This part holds the upper bearing of an actuator's output shaft and centres the customer's tooling. Datum: floor of the housing's recess, z up.

- Recess: 48 mm diameter, 4 mm deep; below it a 32.5 mm opening, free for 1.75 mm.
- Bearing 28 mm outside, standing from z −2 to z 5 on a 15 mm shaft. This part must slip over it and leave 0.2 mm of end float.
- It may touch only the bearing's outer ring (19.7 mm bore).
- Centring boss 32 h9, top at z 7.
- Four M3 pan-head screws, heads 5.6 × 2.4 mm, at radius 20 and ±18° from the long axis. A 0.25 mm label covers them, flush with the housing's top at z 4.
- Side load from the bearing: about 1.7 kN in a hard stop.
- Indoors; 6,000 a year.

The bearing stands partly below the recess floor and partly inside the boss, so its seat must span both. A 1.5 mm neck below the flange carries the seat down, and the boss carries it up, for most of the bearing's width. Around it remains a wall of about 2 mm.

All of this is round, so the part is turned from 6061-T6. Neck, rim, flange face and bearing seat are cut in one chucking, which keeps the bearing true to the housing. The 47.96 mm rim fits closely in the recess and passes the side load on. The seat is 28.01 mm, so it slips on. It must be masked for anodising: the coat that adds about 0.01 mm to the boss would close the seat to about 28.00 mm, and some bearings would stick.

Its shoulder lies at z 5.2 for the 0.2 mm float and touches only the outer ring. A 25 mm relief clears the inner one. The flange is 3.75 mm thick, leaving room for the label over 2.5 mm counterbores. The boss is turned to 31.96 mm, and anodising brings it to size.

The model, in OpenSCAD:

```openscad
// Bearing retainer. The flange's underside lies on z = 0.

$fn = 96;
eps = 0.01;

SIDES = [-1, 1];
HEIGHT = 37;
EDGE = 0.3;
BEARING_D = 28;
BEARING_W = 7;
UPPER_SEAT_D = BEARING_D + 0.01;
UPPER_BEARING_Z = 31;
// clear of inner ring and shaft
RING_RELIEF_D = 25;
RING_RELIEF_DEPTH = 0.5;
SHAFT_HOLE = 15.5;
END_FLOAT = 0.2;  // body, shaft and retainer may each be 0.05 off
RETAINER_D = 48;
RETAINER_DEPTH = 4;
BOSS_D = 32;
BOSS_H = 3;
BOSS_TURNED_D = BOSS_D - 0.04;  // anodising brings the boss to the middle of h9
RETAINER_Z = HEIGHT - RETAINER_DEPTH;
RETAINER_PLAY = 0.04;
LABEL_T = 0.25;
FLANGE_T = RETAINER_DEPTH - LABEL_T;
NECK_D = 32;
NECK_H = 1.5;
UPPER_SEAT_TOP = UPPER_BEARING_Z + BEARING_W + END_FLOAT - RETAINER_Z;
// over the solid web between the housing's two piston bores
RETAINER_SCREW_R = 20;
RETAINER_SCREW_ANGLE = 18;
RETAINER_SCREWS = [
    for (a = SIDES, b = SIDES)
        [a * RETAINER_SCREW_R * cos(RETAINER_SCREW_ANGLE), b * RETAINER_SCREW_R * sin(RETAINER_SCREW_ANGLE)]
];
RETAINER_HOLE = 3.4;
RETAINER_CBORE_D = 6;
RETAINER_CBORE_DEPTH = 2.5;

rim = (RETAINER_D - RETAINER_PLAY) / 2;
top = RETAINER_DEPTH + BOSS_H;
seat = UPPER_SEAT_TOP;


module half_section() {
    polygon([
        [UPPER_SEAT_D / 2 + EDGE, -NECK_H],
        [NECK_D / 2 - EDGE, -NECK_H],
        [NECK_D / 2, EDGE - NECK_H],
        [NECK_D / 2, 0],
        [rim - EDGE, 0],
        [rim, EDGE],
        [rim, FLANGE_T],
        [BOSS_TURNED_D / 2, FLANGE_T],
        [BOSS_TURNED_D / 2, top - EDGE],
        [BOSS_TURNED_D / 2 - EDGE, top],
        [SHAFT_HOLE / 2, top],
        [SHAFT_HOLE / 2, seat + RING_RELIEF_DEPTH],
        [RING_RELIEF_D / 2, seat + RING_RELIEF_DEPTH],
        [RING_RELIEF_D / 2, seat],
        [UPPER_SEAT_D / 2, seat],
        [UPPER_SEAT_D / 2, EDGE - NECK_H]
    ]);
}

module screw_hole() {
    translate([0, 0, -eps])
        cylinder(d = RETAINER_HOLE, h = FLANGE_T + 2 * eps);
    translate([0, 0, FLANGE_T - RETAINER_CBORE_DEPTH])
        cylinder(d = RETAINER_CBORE_D, h = RETAINER_CBORE_DEPTH + eps);
}

module retainer() {
    difference() {
        rotate_extrude() half_section();
        for (p = RETAINER_SCREWS)
            translate(p) screw_hole();
    }
}

retainer();
```
